A glowing band round a delivery robot's base shows its state to people nearby. The same part locates the body shells above it. Datum: the deck's top, on the robot's axis; front is −y.

- Visible band: from the bumper skirt's rim (radius 244.5, z = 0, moving sideways) to the shells' foot (radius 240, z = 27).
- LED strip, 10 high and 1.6 thick, self-adhesive, shining outward; its lead goes inward at the rear, near x = −27. Single LEDs shouldn't show.
- Deck: 4.5 mm holes on radius 228, at 35, 90 and 145 degrees either side of the front.
- Locate the front shell's 4.5 mm sockets at (±232, 14) and the rear cover's 4.2 mm forks, which slide on from behind, at (±227, 45). Back the cover's foot at (±80, 219), where its inner face leans in from radius 235.8 at z = 27 to 234.4 at z = 34.
- It is lowered over equipment reaching radius 215.5, and 219 in the lowest 2 mm.
- 2,000 a year.

Opal polycarbonate spreads the light and stands knocks near the floor. Injection moulding along the axis gives diffuser, strip seat, feet and pegs in one piece.

The section is a channel open downward. Its outer wall, 3 mm thick, is the diffuser. The strip is stuck to the inner wall at radius 219.5 and shines across about 18 mm of air, which blends its points of light. The six feet stand in this gap, so the band is somewhat dimmer in front of each. An 8 mm notch lets the lead through.

The inside radius of 217 mm passes the equipment at 215.5. The inner wall ends 4 mm above the deck, over the wider feet there. The diffuser starts 0.8 mm above the skirt, so the skirt can move under it.

Six feet, 8.4 mm across with 3.5 mm pilot holes, take thread-forming screws from below. Six pegs, 7 mm high, taper from 4.2 to 3 mm to lead the front shell on. Four small tabs on the hidden flange take the gates.

The model, in CadQuery:

```python
"""Light ring. Its origin is on the robot's axis at the floor, 210 below the deck's top."""

import math
import cadquery as cq


def tan(degrees):
    return math.tan(math.radians(degrees))


def around(radius, bearing):
    """(x, y) at a bearing from the front."""
    return radius * math.sin(math.radians(bearing)), -radius * math.cos(math.radians(bearing))


def both_sides(half):
    """A whole outline from its half at +x."""
    return [*half, *[(-x, y) for x, y in reversed(half)]]


WALL = 3
DRAFT = 0.6  # degrees
SEAM = 0.8
GATE_LAND = (8, 2.6)
SKIRT_TOP = (244.5, 210)
RING_H = 27
BARREL_FOOT = (240, SKIRT_TOP[1] + RING_H)
CHASSIS_Z = 82
CHASSIS_T = 8
RING_SCREW_R, RING_FLANGE_R, RING_BEARINGS = 228, 217, (35, 90, 145, -145, -90, -35)
PEG_D, PEG_H = 4.2, 7  # pegs locate the front shell (BARREL) and the rear cover, and back the cover's foot
BARREL_PEGS, COVER_PEGS, BACK_PEGS = both_sides([(232, 14)]), both_sides([(227, 45)]), both_sides([around(232.7, 160)])
LED_R, LED_WALL_Z, LED_NOTCH = 219.5, 214, 8  # the ring's inner wall, from which the strip shines outward
LED_Z1 = 228
LED_START = 95
BOSS_D = 8.4
PILOT_D = 3.5
POST_L, PLATE_T = 115, 5
DECK_Z = CHASSIS_Z + CHASSIS_T + POST_L
DECK_TOP = DECK_Z + PLATE_T


def cones(points, z, r1, r2, height):
    """Upright cones with their feet at the points, at height z."""
    cone = cq.Solid.makeCone(r1, r2, height)
    return cq.Workplane("XY", origin=(0, 0, z)).pushPoints(points).eachpoint(lambda loc: cone.moved(loc), True)


def bosses(points, z, d, length):
    """Drafted bosses with their tips at the points; they widen along +z."""
    return cones(points, z, d / 2, d / 2 + length * tan(DRAFT), length)


def cores(points, z, d, depth):
    """Drafted holes with their mouths at the points; they narrow along +z."""
    return cones(points, z, d / 2, d / 2 - depth * tan(DRAFT), depth)


def ring_r(z):
    """The light ring's outer radius."""
    return SKIRT_TOP[0] + (BARREL_FOOT[0] - SKIRT_TOP[0]) * (z - SKIRT_TOP[1]) / RING_H


def led_r(z):
    """The outer radius of the ring's inner wall."""
    return LED_R + (z - LED_Z1) * tan(DRAFT)


z0, z1 = SKIRT_TOP[1] + SEAM, BARREL_FOOT[1]
wall = [(RING_FLANGE_R + (z1 - LED_WALL_Z) * tan(DRAFT), LED_WALL_Z), *[(led_r(z), z) for z in (LED_WALL_Z, z1 - WALL)]]
ring = (
    cq.Workplane("XZ")
    .polyline([
        (ring_r(z0), z0), (ring_r(z1), z1), (RING_FLANGE_R, z1), *wall,
        (ring_r(z1 - WALL) - WALL, z1 - WALL), (ring_r(z0) - WALL, z0),
    ])
    .close()
    .revolve(360, (0, 0, 0), (0, 1, 0))
)

notch = (  # for the strip's lead
    cq.Workplane("YZ")
    .workplane(offset=LED_R)
    .polyline(both_sides([(LED_NOTCH / 2 + 0.5, z0), (LED_NOTCH / 2, LED_Z1 + 1)]))
    .close()
    .extrude(2 * WALL, both=True)
    .rotate((0, 0, 0), (0, 0, 1), LED_START + 2)
)
ring = ring.cut(notch)

feet = [around(RING_SCREW_R, b) for b in RING_BEARINGS]  # feet on the deck
ring = ring.union(bosses(feet, DECK_TOP, BOSS_D, RING_H - 1))
ring = ring.cut(cores(feet, DECK_TOP, PILOT_D, RING_H))

ring = ring.union(cones(BARREL_PEGS + COVER_PEGS + BACK_PEGS, z1, PEG_D / 2, PEG_D / 2 - 0.6, PEG_H))

tabs = (  # tabs for the gates
    cq.Workplane("XY", origin=(0, 0, z1))
    .polarArray(RING_FLANGE_R + GATE_LAND[1] / 2 + 0.05, 45, 360, 4)
    .rect(GATE_LAND[1], GATE_LAND[0])
    .extrude(PEG_H, taper=1)
)
ring = ring.union(tabs)

result = ring
```
